We need the lid of a drone's parachute well. It has to stay on in flight and keep rain out, yet come off cleanly when gas drives the piston up. Take the well's rim as zero. The rim is 53.2 mm across outside. Below a short flare the bore is 50.8 mm, straight from 0.6 to 3 mm down. The piston's edge waits 3.6 mm down; it is 50.2 mm across outside and 48.4 mm inside, and should push straight on the lid. The packed canopy is 44.8 mm wide up to 0.6 mm above the rim, and narrows to 40.8 mm at its top, 2.6 mm above. Release should need no more than 0.2 bar under the piston. Crews repack by hand, without tools. A satellite antenna lies below, so no metal. Make it for 30,000 aircraft a year.

At 0.2 bar the 50.2 mm piston pushes with about 40 N, so the grip must stay below that. A latch would have to open by itself. An O-ring can do both jobs: it seals the bore, and its friction holds the lid with an estimated 30 N, or 0.15 bar. That force is to be tested.

The ring has a 48 mm bore and 1.5 mm cord. Its groove leaves 1.2 mm to the well's wall, a squeeze of a fifth. Below the groove the skirt runs to 3.4 mm under the rim, 0.2 mm above the piston's edge, so the piston meets it almost at once.

The lid is moulded in polycarbonate, which lets the signal through. The groove is an undercut, so two jaws form it and open sideways. The top is 1.4 mm thick and 4 mm above the rim, with sloped sides that shed water. A lip 10 mm wide stands out 1.4 mm for a thumb.

The part in CadQuery (millimetres):

```python
"""Parachute lid. Its O-ring seals the well and holds the lid with about 30 N, which the piston overcomes at 0.15 bar. The well's rim is at z = 57, with up as +z"""

import cadquery as cq

DRAFT = 1
WALL = 1.2
COVER_TOP = 57
COVER_R = 26.6
LID_TOP = 61
LID_WALL = 1.4
WELL_R = 25.4
LID_GROOVE = (1.2, 2.2)
LID_BORE = 45.8
LID_LIP = (10, 1.4)

groove, ledge, skirt, bore = WELL_R - LID_GROOVE[0], COVER_TOP - LID_GROOVE[1], WELL_R - 0.25, LID_BORE / 2
lid = (
    cq.Workplane("XZ")
    .polyline([
        (0, LID_TOP), (COVER_R - 3.6, LID_TOP), (COVER_R - 0.1, COVER_TOP + 0.8), (COVER_R, COVER_TOP),
        (groove, COVER_TOP), (groove, ledge), (skirt, ledge), (skirt - 0.3, ledge - WALL),
        (bore, ledge - WALL), (bore - 0.1, COVER_TOP + 1.8), (bore - 1, LID_TOP - LID_WALL), (0, LID_TOP - LID_WALL),
    ])
    .close()
    .revolve(360, (0, 0, 0), (0, 1, 0))
)

# thumb lip
lip = (
    cq.Workplane("XY", origin=(0, COVER_R + LID_LIP[1] - 2, COVER_TOP))
    .sketch()
    .rect(LID_LIP[0], 4)
    .vertices()
    .fillet(1.5)
    .finalize()
    .extrude(LID_WALL, taper=DRAFT)
)

result = lid.union(lip)
```
